Gas pushes a screw compressor's male rotor toward its inlet end. A piston on that end, with oil pressure on its outer face, pushes back and spares the thrust bearings. One per machine, 60 a year.

- Cylinder: 94 mm bore in cast iron, flooded with oil.
- Rotor end: 50 mm in diameter, standing 12 mm out from a shoulder, with an M16 thread on its axis. The screw has a wedge-locking washer pair, 25.4 mm outside.
- The rotor turns at 3,550 rpm, and can shift 0.05 mm sideways in its bearings.
- Oil stands 14.1 bar above the pressure behind the piston, and must give about 9.8 kN.
- Leakage past the piston should be small, but it must never touch the bore.

At 1.41 MPa the full bore gives 1.41 × 6,940 = 9.8 kN, so the piston fills it but for a running gap. I make it 93.7 mm, which leaves 0.15 mm all round. The rotor can use up 0.05 mm of that, and the piston's play on the rotor's end another 0.025 mm, so 0.075 mm remains. A plain rim 24 mm long throttles the leak without rings that would wear at 3,550 rpm.

It is turned from cast iron, which runs safely against an iron bore if it ever brushes it. A 50.05 mm pocket centres it on the rotor. The pocket is 11 mm deep on a 12 mm end, so the web is clamped flat on the rotor's end face and the rim stays 1 mm clear of the shoulder.

The web is 13 mm thick. Oil on the overhanging rim, 6.9 kN at a 12 mm lever, bends it at about 19 MPa. The 17.5 mm hole clears the M16 screw.

The part in CadQuery (millimetres):

```python
"""Balance piston."""

import cadquery as cq

CLEAR = {4: 4.5, 6: 6.6, 8: 9, 10: 11, 12: 13.5, 16: 17.5, 20: 22}
BALANCE_SEAT = 95
BALANCE_END = 107
BALANCE_L = 24
BALANCE_D = 94
BALANCE_GAP = 0.3
BALANCE_RECESS = BALANCE_END - BALANCE_SEAT - 1  # the piston's web bears on the rotor's end, and its rim stays clear of the shoulder


od = BALANCE_D - BALANCE_GAP
result = (
    cq.Workplane("XY")
    .circle(od / 2)
    .extrude(BALANCE_L)
    .faces("<Z")
    .edges()
    .chamfer(1)
    .faces(">Z")
    .workplane()
    .cboreHole(CLEAR[16], 50.05, BALANCE_RECESS)
)
```
